A robot arm stands on a short pedestal, and this part is the pedestal's top, joined to a 240 mm square steel tube with 8 mm walls centred on the robot's turning axis. Measured from that axis, the robot's foot reaches 180 mm back, 154 mm forward and 154 mm to each side; it has four holes for M16 bolts on a 260 mm square and two 12 mm pin holes, at 96 mm forward and 138 mm left and at the point opposite, and it is open underneath, where dust must not get in. The foot brings a tipping moment of up to about 3,000 N m, and a replacement robot has to land in the same place; we need 400 a year.

The part must weld to the tube, hold bolts and give a flat, repeatable seat. S235 plate welds well, and a laser cuts the outline without tooling.

Tipping square to the foot pulls each of the two loaded bolts with 3,000 / (2 × 0.26) = 5.8 kN. The arm turns, so it also tips over a corner; there one bolt takes the most, up to 3,000 / 0.368 = 8.2 kN across the diagonal of the bolt square. The bolts screw straight into the plate. Its 19.5 mm give 1.2 diameters of M16 thread, so no nuts are needed beside the tube.

Welding warps plate, so it starts at 20 mm and is ground flat afterwards. Threads and pin holes are cut after that, so they keep their places. The pin holes are reamed 0.02 mm under 12 mm to grip their pins.

The outline is 370 × 380 mm, shifted 10 mm to the rear because the foot is longer there. It stands at least 15 mm proud of the foot all round. There is no middle hole, so the plate closes the foot from below. Both edges of the outline have 1 mm chamfers for the paint.

The model, in CadQuery:

```python
"""Pedestal plate."""

import cadquery as cq

PLATE_EDGE = 1                    # chamfer of the pedestal's plates
TOP_PLATE, TOP_T, TOP_X = (370, 380), 19.5, -10      # ground flat from 20 after welding
FOOT_HOLES = 260
FOOT_PINS = [(96, 138), (-96, -138)]      # a round and a diamond pin
PIN_D = 12
PIN_GRIP = 0.02

# it closes the base from below
table = (
    cq.Workplane("XY", origin=(TOP_X, 0, 0))
    .box(*TOP_PLATE, TOP_T, centered=(True, True, False))
    .edges("|Z").fillet(8)
    .faces("<Z or >Z").edges().chamfer(PLATE_EDGE)
)

result = (
    table.faces(">Z").workplane(origin=(0, 0, TOP_T))
    # foot bolts
    .rarray(FOOT_HOLES, FOOT_HOLES, 2, 2).hole(16)
    # foot pins
    .pushPoints(FOOT_PINS).hole(PIN_D - PIN_GRIP)
)
```
